A 2.5 kg power strip hangs on two of these in a rack's keyholes, so 40,000 are needed a year. Racks come in two types, and the same piece should serve both.

Datum: the strip's flat back, z away from it.

- The back has an M4 clinch nut, 7.9 mm across, on its inner side.
- Type A: slots 11.5 to 12.5 mm wide in sheet of 1.5 to 2 mm.
- Type B: slots 14 mm wide in 3 mm sheet.
- Either way the round opening passes a 20 mm head, and 10 mm is free behind the sheet.
- The strip is lifted and drawn off without tools. Sliding must not snag.
- Pulling a plug loads one button with up to 73 N along z.
- Indoor air; the installer may change the set-up with a screwdriver.

The two slots need different necks, so I put one on each side of a common head and let the installer turn the piece round. One neck is 11.2 mm in diameter and 2.2 long, the other 13.6 and 3.3. Each is plain, with no step to snag, and leaves at least 0.2 mm on the sheet.

The head is 18 mm wide and 2 thick, with R0.5 edges. On the 14 mm slot it still bears at least 1.3 mm on each side.

An M4 countersunk screw goes through a 4.5 mm hole, with a countersink in both ends. At 73 N its 8.8 mm² carries 8 MPa. The countersink opens to 7.5 mm, less than the clinch nut, so the button backs the nut through the sheet.

All of it is round and short, which suits cold heading in C10C steel, then piercing, tumbling and zinc plating. The total height is 7.5 mm.

The part in FreeCAD (millimetres):

```python
"""Button. Reversible: the neck that suits the rack's keyholes is screwed against the strip's back."""

import FreeCAD as App
import Part
from FreeCAD import Vector

BUTTON_STEPS = ((11.2, 2.2), (18, 2), (13.6, 3.3))  # neck for keyholes of 11.5 to 12.5 in 2 sheet, head, neck for 14 in 3 sheet
M4_CLEAR = 4.5
M4_HEAD = 7.5
M4_SINK = M4_HEAD  # smaller than the clinch nut, so that the button backs it

steps = []
top = 0
for d, h in BUTTON_STEPS:
    steps.append(Part.makeCylinder(d / 2, h, Vector(0, 0, top)))
    top += h
button = steps[0].multiFuse(steps[1:]).removeSplitter()

head_radius = max(d for d, h in BUTTON_STEPS) / 2
rims = [e for e in button.Edges
        if isinstance(e.Curve, Part.Circle) and abs(e.Curve.Radius - head_radius) < 1e-6]
button = button.makeFillet(0.5, rims)

button = button.cut(Part.makeCylinder(M4_CLEAR / 2, top))
for z, direction in ((top, Vector(0, 0, -1)), (0, Vector(0, 0, 1))):
    # 90 degree countersink
    button = button.cut(Part.makeCone(M4_SINK / 2, 0, M4_SINK / 2, Vector(0, 0, z), direction))

result = button
Part.show(result)
```
